- Meters the gas for the largest burner of a stove and shoots it into the mixing tube.
- Output wanted: 2.7 to 3.1 kW from butane at 29 mbar. Take 2.45 kg/m³, 49.5 MJ/kg and a flow coefficient of 0.87.
- Seat: the flat end of a brass tap, with an M6 × 0.75 thread tapped 10.5 mm deep and fed by a 5.2 mm bore.
- The jet must leave on the axis of the mixing tube, which is about 17 mm in bore here. Air windows in its sides run from 2 to 20 mm beyond the seat.
- It can be changed with an ordinary spanner.
- 60,000 a year.

The bore decides everything. At 29 mbar the gas leaves at √(2 × 2900 / 2.45) = 49 m/s. A 0.85 mm hole has 0.57 mm², so 0.57 × 49 × 2.45 × 0.87 gives 0.059 g/s, or 2.9 kW.

A hole that fine cannot sensibly run the injector's whole 15 mm. A 3 mm drill comes in from behind and stops about 1 mm short of the tip, and only that land is drilled to size. The drill's conical end leads the gas smoothly into it.

The piece is turned from C360 brass hexagon, 7.9 mm across flats, so a spanner fits without any milling. The threaded shank is 9 mm long, with a relief over the 2 mm behind the head, which lets the head seat flat on the tap. The head stands 6 mm out and tapers to a 5 mm tip, so the jet starts among the air windows and the air can close in round it.

CAD program (OpenSCAD, mm):

```openscad
// Large injector.

$fn = 96;

JET_THREAD = 6;
JET_SHANK = 9;
JET_HEX = 7.938;
JET_HEAD = 6;
JET_TIP_D = 5;
JET_BORE = 3;
JET_LAND = 1;
JET_RELIEF = [5, 2];

bore = 0.85;

r = JET_THREAD / 2;
relief_d = JET_RELIEF[0];
relief_l = JET_RELIEF[1];
corner = JET_HEX / 2 / cos(30);
eps = 0.01;

// The solid of a profile of [radius, z] about z.
module turned(points) {
    rotate_extrude() polygon(points);
}

// The room of a blind hole with a 118 degree point.
module drill(d, depth) {
    turned([[0, -eps], [d / 2, -eps], [d / 2, depth], [0, depth + d / 2 / tan(59)]]);
}

module hexagon() {
    linear_extrude(height = 2 * (JET_SHANK + eps), center = true)
        circle(r = corner, $fn = 6);
}

module jet() {
    difference() {
        intersection() {
            turned([
                [0, -JET_SHANK],
                [r - 0.6, -JET_SHANK],
                [r, 0.6 - JET_SHANK],
                [r, -relief_l],
                [relief_d / 2, -relief_l],
                [relief_d / 2, 0],
                [corner + 0.5, 0],
                [corner + 0.5, JET_HEAD - corner - 0.5 + JET_TIP_D / 2],
                [JET_TIP_D / 2, JET_HEAD],
                [0, JET_HEAD]
            ]);
            hexagon();
        }
        translate([0, 0, -JET_SHANK])
            drill(JET_BORE, JET_SHANK + JET_HEAD - JET_LAND - JET_BORE / 2 / tan(59));
        cylinder(d = bore, h = JET_HEAD + eps);
    }
}

jet();
```
